- Hangs an optical reading head from a rail slider and links it to the screw that steps it from row to row.
- Datum: centre of the slider's downward face; y to the rear, z up, mm.
- Slider: 27 wide, 45.4 long in y, M3 threads on a 20 square.
- Head: 44 wide, front face at y −22, from z −46 up to −21, with a circuit board on top. M3 threads in its front at x ±9, z −40.
- Nut: axis along y at z −10, flange Ø22 in front, neck Ø10.2 pointing back, M3 threads at x ±8.
- Screw heads on the lids below reach up to z −48.
- Motion: 32 along y in steps of 9, and fast sweeps along x. The head weighs little more than 0.1 kg.
- 1,200 instruments a year, one each.

Slider, nut and head lie on two planes at right angles, so one bent angle joins all three. I make it from 2 mm galvanised sheet, 29 mm wide, a little more than the slider.

The top leg runs back 40 mm and covers all four slider screws. The other leg hangs down 46 mm, level with the head's underside, which keeps 2 mm above the screw heads on the lids. The head is screwed against its rear face and the nut against its front face. The screw's thrust therefore enters the sheet only 10 mm below the slider and bends it little.

The fast sweeps act across, along the 29 mm width of the hanging leg, where it is stiff. In the thin direction the head sees only the short steps.

The hole for the nut's neck is 10.4 mm, and all screw holes are 3.4 mm. They are drilled after bending, because head and nut must stand true to the slider.

CAD program (FreeCAD, mm):

```python
"""Head hanger, in the instrument's coordinates: the brief's datum stands at (0, 69, 309)."""

import math

import FreeCAD as App
import Part
from FreeCAD import Vector

X, Y, Z = Vector(1, 0, 0), Vector(0, 1, 0), Vector(0, 0, 1)
SIDES = (-1, 1)
STEEL = 2
ALU = 4
BLOCK_Y = 70
HEAD_Z = 263
HEAD_Y = (-23, 14)
HEAD_H = 12
BEAM_Z = 348
CLAMP_T = 9
STAGE_Y = 69
STAGE_SCREW_Z = 299
RAIL_H = 13  # miniature rail 12 with the long carriage
STAGE_Z = BEAM_Z - RAIL_H - CLAMP_T - ALU
HANGER_Y = BLOCK_Y + HEAD_Y[0] - STEEL
HANGER_SCREWS = [Vector(s * 9, HANGER_Y, HEAD_Z + HEAD_H / 2) for s in SIDES]


def drill(part, points, into, d, depth):
    return part.cut([Part.makeCylinder(d / 2, depth, p, into) for p in points])


def drill_nut(part, nut):
    part = drill(part, [nut], Y, 10.4, ALU)
    return drill(part, [nut + X * (s * 8) + Y * STEEL for s in SIDES], -Y, 3.4, ALU)


def slider_screws(z):
    return [Vector(a * 10, STAGE_Y + b * 10, z) for a in SIDES for b in SIDES]


def angle(corner, out, up, width, root, leg, t, r=None):
    """Bent sheet: root runs along out to the outside corner, and leg rises from there along up."""
    r = r or t
    side = out.cross(up)

    def at(x, y):
        return corner + out * x + up * y - side * (width / 2)

    bend = r + t
    outer = bend * (1 - math.sqrt(0.5))
    inner = t + r * (1 - math.sqrt(0.5))
    section = Part.Wire([
        Part.LineSegment(at(-root, 0), at(-bend, 0)).toShape(),
        Part.Arc(at(-bend, 0), at(-outer, outer), at(0, bend)).toShape(),
        Part.LineSegment(at(0, bend), at(0, leg)).toShape(),
        Part.LineSegment(at(0, leg), at(-t, leg)).toShape(),
        Part.LineSegment(at(-t, leg), at(-t, bend)).toShape(),
        Part.Arc(at(-t, bend), at(-inner, inner), at(-bend, t)).toShape(),
        Part.LineSegment(at(-bend, t), at(-root, t)).toShape(),
        Part.LineSegment(at(-root, t), at(-root, 0)).toShape(),
    ])
    return Part.Face(section).extrude(side * width)


top = STAGE_Z - RAIL_H
hanger = angle(Vector(0, HANGER_Y, top), -Y, -Z, 29, 40, top - HEAD_Z, STEEL)
hanger = drill_nut(hanger, Vector(0, HANGER_Y, STAGE_SCREW_Z))
hanger = drill(hanger, slider_screws(top - STEEL), Z, 3.4, STEEL)
hanger = drill(hanger, HANGER_SCREWS, Y, 3.4, STEEL)

result = hanger
Part.show(result)
```
